- Holds a gearmotor and cord drum on top of a knee brace's thigh saddle.
- Datum: drum axis; x toward the hip, y toward the gearmotor, z away from the leg, in mm.
- Gearmotor: mounting face at y 23, pilot 22 across and 2.5 long, three M6 screws on a 50.8 circle at 30°, 150° and 270°. Its case begins at y 36; its lowest boss reaches z -31.9.
- Drum cage: face at y 13, spigot 39.8 across and 1.8 long, M3 screws at x ±26.5.
- The drum's set screw, at y 15.7, is tightened from above, before the cage goes on.
- Saddle: flat at z -44. Four M4 screws in 6.5 sleeves at (-13, 6), (13, 6), (-7, 29.5) and (13, 29.5), with 12 mm washers at z -30 for the first two and -34 for the others.
- Cover: 2.4 thick, M3 screws on top at (±12, 18), z 26, and at its foot at (-1, -47.5). Outside, from y 23 to -8, it is 71 wide at z 3 and 44.6 at its foot, z -38; the foot narrows to 32.6 at y -43.
- Load: 267 N along -x at z 16, within 4 mm of y 0; 350 N at the motor's current limit.
- 20 a year.

The cord pulls 60 mm above the saddle, so the part is really a bracket, and its critical place is the foot of the wall. I set the wall in the plane of the pull, 10 mm thick. At its foot it is 39 mm wide and sees 267 x 54 = 14,400 N mm, so 14,400 / 2,560 = 5.6 MPa, or 7.4 MPa at the 350 N limit.

A filament print standing on its base would have a layer joint in just that place. Sintered PA12, built solid, avoids it and needs no tool for 20 pieces.

The pull lies in front of the wall and also twists it, so the base runs on behind as a heel, and screws stand on both sides. A sloping rib at each end ties heel to wall, clear of the gearmotor's bosses. In front, two plinths raise the washers to their height.

Both faces have round seats that centre gearmotor and cage on one axis. The M6 heads sink into the wall, leaving 5 mm under them, and a 7 mm shaft from the top admits the set screw and its key.

CAD program (FreeCAD, mm):

```python
"""Winch housing, about the drum's axis. SPOOL_AT, SADDLE_TOP and SADDLE_NUT_SEAT are measured from the knee's upper pivot."""

import math
import FreeCAD as App
import Part
from FreeCAD import Vector

LEAD_IN = 0.3
SADDLE_TOP = 98
SADDLE_BOLTS = [(-13, 6, 0), (13, 6, 0), (-7, 29.5, 4), (13, 29.5, 4)]
SADDLE_NUT_SEAT = 90
LARGE_WASHER = (4.3, 12, 1)  # ISO 7093 M4
SPOOL_AT = (191, 0, 142)
COVER_BACK = 23
COVER_CREASE = -8
COVER_NOSE = -43
COVER_FOOT = -38
COVER_BACK_SHAPE = (35.5, 26, 3, 22.5)  # half width, top, kink, half width at the foot
COVER_NOSE_SHAPE = (16.5, 7.5, -9, 16.5)
COVER_T = 2.4
COVER_R = 5.5
COVER_NOSE_R = 4
COVER_SCREW_X = 12
COVER_LUG = (-1, -47.5)
LUG_D = 9
BASE_T = SPOOL_AT[2] + COVER_FOOT - SADDLE_TOP
WALL_FACE = 13
PLINTH_TOP = -30
HEEL_X = (-19, 23)  # the base runs on behind the wall, under the gear case's bosses
HEEL_Y = 35.5
HEEL_RIB = (3.8, -6)  # thickness and top of the rib at each end of the heel
SADDLE_SLEEVE = (4.3, 6.5, SPOOL_AT[2] + PLINTH_TOP - SADDLE_NUT_SEAT - 0.2)  # takes a bolt's preload past the housing, the saddle and the brace's thigh frame
SLIP = 0.3
SET_SCREW_Y = 15.7
CAGE_R = (17.4, 19.9)
CAGE_SPIGOT = 2
CAGE_SPAN = 53
MOUNT_PCD = 50.8
PILOT = (22, 2.5)  # the spigot that centres the case in the wall
SIDES = (-1, 1)
DOWN = Vector(0, 0, -1)
TO_MOTOR = Vector(0, 1, 0)  # along the drum, toward the gearmotor
FROM_MOTOR = Vector(0, -1, 0)


def hole(part, places, d, depth, into=DOWN):
    for place in places:
        part = part.cut(Part.makeCylinder(d / 2, depth, place, into))
    return part


def seat_hole(part, places, d, depth, into=DOWN):
    """A hole with a lead-in, for an insert, a stem or a sleeve."""
    part = hole(part, places, d, depth, into)
    for place in places:
        part = part.cut(Part.makeCone(d / 2 + LEAD_IN, d / 2 - LEAD_IN, 2 * LEAD_IN, place, into))
    return part


def prism(corners, along, r=0, rounded=()):
    """A prism on a polygon, with the edges that start at the rounded corners filleted."""
    solid = Part.Face(Part.makePolygon([*corners, corners[0]])).extrude(along)
    if not rounded:
        return solid
    middles = [corner + along * 0.5 for corner in rounded]
    edges = [e for e in solid.Edges if any((e.CenterOfMass - m).Length < 1e-4 for m in middles)]
    return solid.makeFillet(r, edges)


MOUNTS = [(MOUNT_PCD / 2 * math.cos(math.radians(angle)), MOUNT_PCD / 2 * math.sin(math.radians(angle))) for angle in (30, 150, 270)]
MOUNT_SEAT = WALL_FACE + 5
WASHER = (6.4, 12, 1.6)
COVER_SCREWS = [Vector(s * COVER_SCREW_X, (WALL_FACE + COVER_BACK) / 2, COVER_BACK_SHAPE[1]) for s in SIDES]
BOLT_SEATS = [Vector(x, y, PLINTH_TOP - drop) for x, y, drop in SADDLE_BOLTS]

# base
back, nose = COVER_BACK_SHAPE[3], COVER_NOSE_SHAPE[3]
plan = [(back, COVER_BACK), (back, COVER_CREASE), (nose, COVER_NOSE), (-nose, COVER_NOSE), (-back, COVER_CREASE), (-back, COVER_BACK)]
corners = [Vector(x, y, COVER_FOOT) for x, y in plan]
base = prism(corners, DOWN * BASE_T, COVER_NOSE_R, corners[2:4])

# lug, a slot 4 longer than it is wide
x, y = COVER_LUG
r = LUG_D / 2
a, b = Vector(x - r, y, COVER_FOOT), Vector(x + r, y, COVER_FOOT)
c, d = Vector(x + r, y + 4, COVER_FOOT), Vector(x - r, y + 4, COVER_FOOT)
slot = Part.Wire([
    Part.Arc(a, Vector(x, y - r, COVER_FOOT), b).toShape(),
    Part.LineSegment(b, c).toShape(),
    Part.Arc(c, Vector(x, y + 4 + r, COVER_FOOT), d).toShape(),
    Part.LineSegment(d, a).toShape(),
])
lug = Part.Face(slot).extrude(DOWN * BASE_T)

# wall, set in from the cover's outline
half, top, kink, foot = COVER_BACK_SHAPE
inset = COVER_T + SLIP
right = [(foot - inset - 0.2, COVER_FOOT), (half - inset, kink), (half - inset, top - COVER_T)]
corners = [Vector(x, COVER_BACK, z) for x, z in [*right, *[(-x, z) for x, z in right[::-1]]]]
wall = prism(corners, FROM_MOTOR * (COVER_BACK - WALL_FACE), COVER_R - inset * 0.8, corners[2:4])

parts = [lug, wall]
r, heel = LARGE_WASHER[1] / 2, BOLT_SEATS[-1].z
for x, y, _ in SADDLE_BOLTS[:2]:  # a plinth for each bolt ahead of the wall
    corners = [Vector(u, v, PLINTH_TOP) for u, v in [(x - r, WALL_FACE), (x - r, y - r), (x + r, y - r), (x + r, WALL_FACE)]]
    parts.append(prism(corners, DOWN * (PLINTH_TOP - COVER_FOOT), r - 0.5, corners[1:3]))

parts.append(Part.makeBox(HEEL_X[1] - HEEL_X[0], HEEL_Y - COVER_BACK, heel - COVER_FOOT + BASE_T, Vector(HEEL_X[0], COVER_BACK, COVER_FOOT - BASE_T)))
for x, s in zip(HEEL_X, SIDES):
    corners = [Vector(x, y, z) for y, z in [(COVER_BACK, heel), (HEEL_Y, heel), (HEEL_Y, heel + 8), (COVER_BACK, HEEL_RIB[1])]]
    parts.append(prism(corners, Vector(-s * HEEL_RIB[0], 0, 0)))

housing = base
for part in parts:
    housing = housing.fuse(part).removeSplitter()

housing = seat_hole(housing, BOLT_SEATS, SADDLE_SLEEVE[1] + SLIP, PLINTH_TOP - COVER_FOOT + BASE_T)
housing = seat_hole(housing, [Vector(0, WALL_FACE, 0)], 2 * CAGE_R[1] + SLIP, CAGE_SPIGOT, TO_MOTOR)  # centres the cage
housing = seat_hole(housing, [Vector(0, COVER_BACK, 0)], PILOT[0] + SLIP, COVER_BACK - WALL_FACE, FROM_MOTOR)
housing = hole(housing, [Vector(0, SET_SCREW_Y, COVER_BACK_SHAPE[1])], 7, COVER_BACK_SHAPE[1])  # way for the set screw and its key
housing = hole(housing, [Vector(x, MOUNT_SEAT, z) for x, z in MOUNTS], 6.6, 7, TO_MOTOR)
housing = hole(housing, [Vector(x, WALL_FACE, z) for x, z in MOUNTS], WASHER[1] + 0.6, MOUNT_SEAT - WALL_FACE, TO_MOTOR)
housing = seat_hole(housing, [Vector(s * CAGE_SPAN / 2, WALL_FACE, 0) for s in SIDES], 4, 7, TO_MOTOR)
housing = seat_hole(housing, [seat + DOWN * COVER_T for seat in COVER_SCREWS], 4, 7)
housing = seat_hole(housing, [Vector(*COVER_LUG, COVER_FOOT)], 4, BASE_T)

result = housing.removeSplitter()
Part.show(result)
```
